The case of a right-angle worm reducer holds an upright output shaft and a horizontal worm shaft, 101.6 mm apart and square to each other, with the worm's axis 146 mm above the foundation and 3 litres of oil up to that axis. Two bearing carriers (180 mm spigot, 225 mm flange, six M8 on 200 mm) seat 100 mm above and below that height; two worm caps (100 mm spigot, 162 mm flange, six M8 on 138 mm) seat 129 mm either side of the output axis, over bearing cups that lie 97.5 to 119.5 mm out. A 175 mm wheel enters from above, and four 5/8 in bolts stand on 206 by 337 mm, centred 37 mm from the output axis toward the worm. It takes 5,500 N along the worm and 1,700 N along the output, sheds 700 W to still air, carries two 3/4 in plugs and a 1/4 in gauge, and is slung at 86 kg; 400 a year.

The case must hold four bearing seats true, keep oil in and lose heat without a fan. Sand-cast iron does all three in one piece, and 400 a year pays for a pattern and cores but not for metal dies.

The 180 mm bores run through top and bottom, so the 175 mm wheel drops in and each pair of seats is bored in line. Inside, 116 mm bosses reach in to 96 mm from the output axis, so each worm cup sits on its full width.

Side walls are 12 mm thick, and the floor between the legs is 10 to 12 mm because of its 1° draft. Fins 22 mm apart stand on the ends and on the sides next to the worm's bosses, and three more stand on the deck. Corner bays leave 26 mm from each foundation bolt's centre to the wall for a wrench. The lower carrier sits in a 230 mm well, clear of the foundation. The drain hole's lower edge lies within 1 mm of the floor of the oil room, so little oil stays on it. Two lugs, 21 mm thick, take the slings. Plain tabs that stand only 16 mm (front) and 12 mm (rear) past the fin tips would let a sling slide off, so each lug holds a 25 mm eye with 15 mm of iron round it, centred 195 mm from the middle of the case's length and 222 mm above the foundation. That puts the eye's edge 6.5 mm outside the fin tips. The mould opens along the eyes, so they need no cores. With all 86 kg on one eye, 36 mm out from the wall, the lug's 34 mm high root sees about 8 MPa, which is little for cast iron.

The model, in FreeCAD:

```python
"""Housing."""

import FreeCAD as App
import Part
from FreeCAD import Vector
from math import atan2, copysign, cos, radians, sin, sqrt, tan

CENTRES = 101.6
AXIS_Z = 146  # worm axis and the wheel's central plane, above the sole
WORM_BEARING = (45, 100, 27.25, 25, 22, 13, 13)  # 30309
DRAFT, WALL = 1, 12
BODY_X, BODY_Y, MID_Y = 117, 159, 37  # half width, half length, middle of the length
SHOULDER_Z, DECK_Z, STEP_Y = 225, 234, 32
SKIRT_Z, BELLY_Z, ROOF_Z = 15, 58, 217
ARCH_Y = (-37, 158)  # between the legs
BAY_X, BAY_Y, BAY_R = 77, 135, 28  # corner bays over the foundation bolts
FOOT_X, FOOT_Y, FOOT_W, FOOT_H = 126, 188, 62, 24
FOOT_HOLES, FOOT_HOLE_D, FOOT_SINK_D = (206, 337), 17.5, 21  # for 5/8 in or M16 bolts
FIN_Z, FIN_PITCH, FIN_T = 212, 22, 8  # side and end fins, from the top one down
END_FINS, END_FIN_Y = 5, 176
SIDE_FINS, LONG_FINS, SIDE_FIN_X, SIDE_FIN_END, SIDE_FIN_SKEW, SIDE_FIN_CLIP = 9, 6, 127, 31, 4, 35
TOP_FINS, TOP_FIN_Y, TOP_FIN_PITCH, TOP_FIN_Z, TOP_FIN_X = 3, 147, 19, 256, 103
LUG_T, LUG_LOW, LUG_TOP, LUG_REACH = 21, 204, 238, 224
EYE_D, EYE_Y, EYE_Z = 25, 195, 222  # for the slings, outside the end fins
CARRIER_SEAT, CAP_SEAT = 100, 129  # from the middle of the mesh
CARRIER_BORE, CUP_BOSS_X, CUP_BOSS_D = 180, 96, 116
WELL_D = 230  # round the lower carrier
FILL_AT, DRAIN_AT, GAUGE_AT = (90, CENTRES, 235), (126, 4, 83), (0, -142, 124)
PLUG_THREAD = (26.44, 1.814, 24.2)
GAUGE_THREAD = (13.16, 1.337, 11.5)
PAD_D, PAD_SPOT_D = 40, 30
PORTS = [(FILL_AT, (0, 0, 1), PLUG_THREAD, 26, 22), (DRAIN_AT, (1, 0, 0), PLUG_THREAD, 28, 25), (GAUGE_AT, (0, -1, 0), GAUGE_THREAD, 36, 18)]
SCREWS, SCREW_D = 6, 8
TAP_DRILL = 6.8
TAP_DEPTH = 15
DRILL_DEPTH = 19
CARRIER_D = 225
CARRIER_PCD = 200
CAP_D = 162
CAP_PCD = 138
LEAD_IN = 2
XZ = App.Rotation(Vector(1, 0, 0), Vector(0, 0, 1), Vector(0, -1, 0))
YZ = App.Rotation(Vector(0, 1, 0), Vector(0, 0, 1), Vector(1, 0, 0))


def polar(r, angle):
    return r * cos(radians(angle)), r * sin(radians(angle))


def outline(corners, plane, inset=0.0):
    """A closed wire through (x, y) corners on a plane; a third number rounds the corner.

    The inset moves all sides inward, for corners that run counterclockwise.
    """
    points = [Vector(x, y, 0) for x, y, *_ in corners]
    ways = [(b - a).normalize() for a, b in zip(points, points[1:] + points[:1])]
    joints = []
    for i, corner in enumerate(corners):
        before, after = ways[i - 1], ways[i]
        turn = atan2(before.cross(after).z, before.dot(after))
        inward = Vector(-before.y - after.y, before.x + after.x, 0)
        point = points[i] + inward * (inset / (1 + before.dot(after)))
        radius = corner[2] if len(corner) == 3 else 0
        if radius:
            radius -= copysign(inset, turn)
        reach = radius * tan(abs(turn) / 2)
        middle = point + (after - before).normalize() * (radius / cos(turn / 2) - radius)
        joints.append([plane.multVec(p) for p in (point - before * reach, middle, point + after * reach)])
    edges = []
    for (start, middle, end), following in zip(joints, joints[1:] + joints[:1]):
        if start.distanceToPoint(end) > 1e-6:
            edges.append(Part.Arc(start, middle, end).toShape())
        edges.append(Part.LineSegment(end, following[0]).toShape())
    return Part.Wire(edges)


def drafted(corners, plane, length, taper=DRAFT):
    """A prism on an outline that shrinks away from its plane."""
    far = plane * App.Placement(Vector(0, 0, length), App.Rotation())
    inset = abs(length) * tan(radians(taper))
    return Part.makeLoft([outline(corners, plane), outline(corners, far, inset)], True, True)


def kept(shape, point, normal):
    """What lies on the side of a plane that the normal points to."""
    side = Part.makeBox(2000, 2000, 2000, Vector(-1000, -1000, 0))
    side.Placement = App.Placement(point, App.Rotation(Vector(0, 0, 1), normal))
    return shape.common(side)


def turned(corners):
    """A solid of revolution about z from (diameter, z) corners; a third number rounds the corner."""
    section = outline([(d / 2, z, *radius) for d, z, *radius in corners], App.Placement(Vector(), XZ))
    return Part.Face(section).revolve(Vector(0, 0, 0), Vector(0, 0, 1), 360)


def carrier_seat(side):
    return App.Placement(Vector(0, 0, AXIS_Z + side * CARRIER_SEAT),
                         App.Rotation(Vector(1, 0, 0), Vector(0, side, 0), Vector(0, 0, side)))


def cap_seat(side):
    return App.Placement(Vector(side * CAP_SEAT, CENTRES, AXIS_Z),
                         App.Rotation(Vector(0, 1, 0), Vector(0, 0, side), Vector(side, 0, 0)))


def bays(grow=0.0, z=0.0):
    """Plan of the two corner bays of one half."""
    x, y, far = BAY_X - grow, BAY_Y - grow, 100
    corners = [(x, y, BAY_R + grow), (x + far, y - far * tan(radians(DRAFT))), (x + far, y + far), (x, y + far)]
    plane = App.Placement(Vector(0, 0, z), App.Rotation())
    return [outline([(cx, MID_Y + end * cy, *radius) for cx, cy, *radius in corners], plane) for end in (-1, 1)]


def half_body():
    """Walls, legs and end fins; the shoulder falls away from the neck, the deck covers the worm."""
    front, back, neck, fin_top = MID_Y - BODY_Y, MID_Y + BODY_Y, CARRIER_D / 2, FIN_Z + 8
    plane = App.Placement(Vector(), YZ)
    levels = [FIN_Z - k * FIN_PITCH for k in range(END_FINS)]
    fins = [(y, z + dz, radius) for z in levels[::-1]
            for y, dz, radius in ((BODY_Y, -FIN_T / 2, 3), (END_FIN_Y, -FIN_T / 2, 3.5), (END_FIN_Y, FIN_T / 2, 3.5), (BODY_Y, FIN_T / 2, 3))]
    side = [(front, SKIRT_Z), (ARCH_Y[0], SKIRT_Z, 10), (ARCH_Y[0], BELLY_Z, 10), (ARCH_Y[1], BELLY_Z, 10), (ARCH_Y[1], SKIRT_Z, 10),
            (back, SKIRT_Z), *[(MID_Y + y, z, radius) for y, z, radius in fins],
            (back, DECK_Z, 13), (front, DECK_Z, 13), *[(MID_Y - y, z, radius) for y, z, radius in fins[::-1]]]
    body = drafted(side, plane, BODY_X)

    shoulder = outline([(neck - 2, DECK_Z + 10), (neck + 1, SHOULDER_Z, 10), (neck + 45, fin_top), (2 * BODY_Y, fin_top), (2 * BODY_Y, DECK_Z + 10)],
                       App.Placement(Vector(), XZ))
    body = body.cut(Part.Face(shoulder).revolve(Vector(0, 0, 0), Vector(0, 0, 1), 360))

    # rounds the shoulder into the side wall
    start = Vector(BODY_X - 14, -2 * BODY_Y, DECK_Z + 1)
    end = Vector(BODY_X + 0.5, -2 * BODY_Y, FIN_Z + 4)
    corner = Vector(BODY_X + 0.5, -2 * BODY_Y, DECK_Z + 1)
    chord = end - start
    rise = 24 - sqrt(24 ** 2 - (chord.Length / 2) ** 2)
    middle = (start + end) * 0.5 + Vector(-chord.z, 0, chord.x).normalize() * rise
    rounding = Part.Wire([Part.Arc(start, middle, end).toShape(),
                          Part.LineSegment(end, corner).toShape(),
                          Part.LineSegment(corner, start).toShape()])
    body = body.cut(Part.Face(rounding).extrude(Vector(0, 4 * BODY_Y, 0)))

    deck = drafted([(STEP_Y, FIN_Z - 20), (back - 1, FIN_Z - 20), (back - 1, DECK_Z, 14), (STEP_Y, DECK_Z, 6)], plane, BODY_X)
    deck = deck.makeFillet(3, [e for e in deck.Edges if e.CenterOfMass.x > BODY_X - 0.01 and e.CenterOfMass.z > FIN_Z - 15])
    return body.fuse(deck).removeSplitter()


def side_fins():
    """Tapered fins that stand further out toward the worm and stop short of its boss and of the drain."""
    root, tip, near = BODY_X + 0.5, SIDE_FIN_X + 10, MID_Y - BAY_Y
    levels = [FIN_Z - k * FIN_PITCH for k in range(SIDE_FINS)]
    teeth = [(x, z + dz, radius) for z in levels
             for x, dz, radius in ((root, FIN_T / 2, 4), (tip, FIN_T / 4, 0), (tip, -FIN_T / 4, 0), (root, -FIN_T / 2, 4))]
    comb = outline([(BODY_X - WALL, levels[-1] - 6), *teeth[-2:0:-1], (BODY_X - WALL, FIN_Z + 6)],
                   App.Placement(Vector(0, near, 0), XZ))
    fins = Part.Face(comb).extrude(Vector(0, SIDE_FIN_END - near, 0))
    fins = kept(fins, Vector(SIDE_FIN_X, near, 0), Vector(*polar(-1, -SIDE_FIN_SKEW), 0))
    fins = fins.makeFillet(1.5, [e for e in fins.Edges if e.CenterOfMass.x > SIDE_FIN_X and e.Length > FIN_PITCH])
    fins = kept(fins, Vector(SIDE_FIN_X, SIDE_FIN_END, 0), Vector(*polar(-1, SIDE_FIN_CLIP), 0))

    outer, depth, radius = BODY_X + 25, 40, CAP_D / 2 + 6
    round_boss = Part.makeCone(radius - depth * tan(radians(DRAFT)), radius, depth,
                               Vector(outer - depth, CENTRES, AXIS_Z), Vector(1, 0, 0))
    y, z = ARCH_Y[0] - 3, levels[LONG_FINS] + FIN_PITCH / 2
    over_arch = drafted([(y, z - AXIS_Z, 5), (y + BODY_Y, z - AXIS_Z, 5), (y + BODY_Y, z, 5), (y, z, 5)],
                        App.Placement(Vector(outer, 0, 0), YZ), -depth)
    return fins.cut(round_boss).cut(over_arch)


def top_fins():
    rows = [TOP_FIN_Y + (k - 1) * TOP_FIN_PITCH for k in range(TOP_FINS)]
    teeth = [(y + dy, z, 3) for y in rows for dy, z in ((-5.5, DECK_Z - 0.5), (-3.8, TOP_FIN_Z), (3.8, TOP_FIN_Z), (5.5, DECK_Z - 0.5))]
    first, last = rows[0] - 12, rows[-1] + 12
    comb = [(first, SHOULDER_Z), (last, SHOULDER_Z), (last, DECK_Z - 0.5), *teeth[::-1], (first, DECK_Z - 0.5)]
    fins = drafted(comb, App.Placement(Vector(), YZ), BODY_X - 3)
    return kept(fins, Vector(TOP_FIN_X, 0, TOP_FIN_Z - 2), Vector(-2, 0, -1))


def feet():
    rails = []
    for side in (-1, 1):
        y = MID_Y + side * (FOOT_Y - FOOT_W / 2)
        low, high = y - FOOT_W / 2, y + FOOT_W / 2
        rail = drafted([(low, -5), (high, -5), (high, FOOT_H), (low, FOOT_H)], App.Placement(Vector(), YZ), FOOT_X)
        for way, radius in ((side, 14), (-side, 5)):  # outer corner, inner corner
            rail = rail.makeFillet(radius, [e for e in rail.Edges if e.CenterOfMass.x > FOOT_X - 0.01
                                            and 0 < e.CenterOfMass.z < FOOT_H - 5
                                            and way * (e.CenterOfMass.y - y) > FOOT_W / 4])
        rails.append(rail.makeFillet(3, [e for e in rail.Edges if e.CenterOfMass.z > FOOT_H - 5 and e.CenterOfMass.x > 1]))
    return rails


def lugs():
    """Each lug widens round its eye, outside the end fins."""
    pair = []
    for side in (-1, 1):
        corners = [(BODY_Y - WALL, LUG_LOW), (BODY_Y + 13, LUG_LOW, 10), (LUG_REACH, EYE_Z - 57, 27), (LUG_REACH, EYE_Z + 57, 27),
                   (BODY_Y + 10, LUG_TOP, 30), (BODY_Y - 29, LUG_TOP), (BODY_Y - 29, SHOULDER_Z)]
        lug = drafted([(MID_Y + side * y, z, *radius) for y, z, *radius in corners[::side]],
                      App.Placement(Vector(), YZ), LUG_T / 2, 2 * DRAFT)
        # the eye widens outward, so that the pattern leaves the sand
        lug = lug.cut(Part.makeCone(EYE_D / 2, EYE_D / 2 + LUG_T * tan(radians(2 * DRAFT)), LUG_T,
                                    Vector(0, MID_Y + side * EYE_Y, EYE_Z), Vector(1, 0, 0)))
        pair.append(lug.makeFillet(1.5, [e for e in lug.Edges if e.CenterOfMass.x > LUG_T / 2 - 0.01]))
    return pair


def half_outside():
    half = half_body().multiFuse([side_fins(), top_fins()]).removeSplitter()
    for bay in bays():
        half = half.cut(Part.Face(bay).extrude(Vector(0, 0, TOP_FIN_Z + 1)))
    # eases the shoulder into the front bay
    half = half.cut(Part.makeLoft([bays(grow, z)[0] for grow, z in ((-1, SHOULDER_Z - 7), (12, SHOULDER_Z + 2))], True, True))
    half = half.multiFuse(feet()).removeSplitter()
    # where the end walls and the bays stand on the feet
    half = half.makeFillet(4, [e for e in half.Edges if 1 < e.CenterOfMass.x < BODY_X
                               and BAY_Y - 1 < abs(e.CenterOfMass.y - MID_Y) < BODY_Y
                               and FOOT_H - 5 < e.CenterOfMass.z < FOOT_H])
    return half.multiFuse(lugs()).removeSplitter()


def housing_blank(stock=0.0):
    """The outside as the pattern forms it, with stock on the faces that are machined."""
    wall = BODY_X - CAP_SEAT - 0.3
    # the worm's boss blends into the wall
    boss = turned([(0, -CAP_SEAT / 2), (CAP_D + 9, -CAP_SEAT / 2), (CAP_D + 7, wall), (CAP_D + 0.6, wall, 3), (CAP_D, stock), (0, stock)])
    half = half_outside().fuse(boss.transformed(cap_seat(1).toMatrix()))
    blank = half.fuse(half.mirror(Vector(0, 0, 0), Vector(1, 0, 0))).removeSplitter()

    neck = [(0, CARRIER_SEAT + 3 * stock), (CARRIER_D, CARRIER_SEAT + stock)]
    neck = turned([(d, AXIS_Z - z) for d, z in neck] + [(d, AXIS_Z + z) for d, z in neck[::-1]])

    # pad of the filler
    x, y, _ = FILL_AT
    wide = (PAD_D + 3) / 2
    narrow = wide - x * tan(radians(DRAFT))
    ridge = Part.makePolygon([Vector(0, y - wide, SHOULDER_Z), Vector(x, y - narrow, SHOULDER_Z), Vector(x, y + narrow, SHOULDER_Z),
                              Vector(0, y + wide, SHOULDER_Z), Vector(0, y - wide, SHOULDER_Z)])
    pad = Part.makeCylinder(PAD_D / 2, 2 * WALL, Vector(x, y, SHOULDER_Z))
    pad = pad.fuse(Part.Face(ridge).extrude(Vector(0, 0, 2 * WALL)))
    pad = kept(pad, Vector(*FILL_AT) + Vector(0, 0, 1), Vector(-tan(radians(DRAFT)), 0, -1))

    height = DRAIN_AT[0] - BODY_X + 1
    drain = Part.makeCone(PAD_D / 2 + 1, PAD_D / 2 + 1 - height * tan(radians(5)), height,
                          Vector(BODY_X - 1, *DRAIN_AT[1:]), Vector(1, 0, 0))
    gauge = Part.makeCylinder(14, 2 * WALL, Vector(*GAUGE_AT), Vector(0, 1, 0))
    return blank.multiFuse([neck, pad, drain, gauge]).removeSplitter()


def oil_room():
    """The cored hollow, with a boss round each worm bearing"""
    x, y = BAY_X - WALL, BAY_Y - WALL
    quarter = [(BODY_X - WALL, y), (x + 14, y), (x, y + 14), (x, BODY_Y - WALL)]
    plan = [(sx * px, MID_Y + sy * py, 6)
            for sx, sy, part in ((1, 1, quarter), (-1, 1, quarter[::-1]), (-1, -1, quarter), (1, -1, quarter[::-1]))
            for px, py in part]
    room = Part.Face(outline(plan, App.Placement(Vector(0, 0, BELLY_Z + WALL), App.Rotation()))).extrude(Vector(0, 0, ROOF_Z))
    room = kept(room, Vector(0, MID_Y, ROOF_Z), Vector(0, sin(radians(2)), -cos(radians(2))))  # the roof rises under the deck
    room = room.makeFillet(5, [e for e in room.Edges if e.BoundBox.ZLength < ROOF_Z / 2])  # round the floor and the roof
    for side in (-1, 1):
        room = room.cut(Part.makeCone(CUP_BOSS_D / 2, CUP_BOSS_D / 2 + 20, 20,
                                      Vector(side * CUP_BOSS_X, CENTRES, AXIS_Z), Vector(side, 0, 0)))
    return room


def drilled(d, depth, thread, thread_depth):
    """What a drill, and the tap after it, take out below z = 0."""
    return turned([(0, 0), (0, -depth - 0.3 * d), (d, -depth), (d, -thread_depth), (thread, -thread_depth), (thread, 0)])


housing = kept(housing_blank(), Vector(0, 0, 0), Vector(0, 0, 1))
housing = housing.cut(oil_room())
housing = housing.cut(Part.makeCylinder(WELL_D / 2, AXIS_Z - CARRIER_SEAT))
housing = housing.cut(Part.makeCylinder(CARRIER_BORE / 2, TOP_FIN_Z))
housing = housing.cut(Part.makeCylinder(WORM_BEARING[1] / 2, 4 * CAP_SEAT, Vector(-2 * CAP_SEAT, CENTRES, AXIS_Z), Vector(1, 0, 0)))

screw_hole = drilled(TAP_DRILL, DRILL_DEPTH, SCREW_D, TAP_DEPTH)
for seat, bore, circle in ((carrier_seat, CARRIER_BORE, CARRIER_PCD), (cap_seat, WORM_BEARING[1], CAP_PCD)):
    lead_in = turned([(0, 0), (0, -LEAD_IN), (bore, -LEAD_IN), (bore + LEAD_IN, 0)])
    for side in (1, -1):
        housing = housing.cut(lead_in.transformed(seat(side).toMatrix()))
        spots = [App.Placement(Vector(*polar(circle / 2, k * 360 / SCREWS), 0), App.Rotation()) for k in range(SCREWS)]
        housing = housing.cut([screw_hole.transformed((seat(side) * spot).toMatrix()) for spot in spots])

for at, out, thread, depth, tapped in PORTS:
    place = App.Placement(Vector(*at), App.Rotation(Vector(0, 0, 1), Vector(*out)))
    housing = housing.cut(drilled(thread[2], depth, thread[0], tapped).transformed(place.toMatrix()))
housing = housing.cut(Part.makeCylinder(PAD_SPOT_D / 2, WALL, Vector(*FILL_AT)))

foot_hole = turned([(0, 0), (0, -FOOT_H), (FOOT_HOLE_D, -FOOT_H), (FOOT_HOLE_D, -(FOOT_SINK_D - FOOT_HOLE_D) / 2), (FOOT_SINK_D, 0)])
housing = housing.cut([foot_hole.translated(Vector(sx * FOOT_HOLES[0] / 2, MID_Y + sy * FOOT_HOLES[1] / 2, FOOT_H - 1.5))
                       for sx in (-1, 1) for sy in (-1, 1)])

result = housing.removeSplitter()
Part.show(result)
```
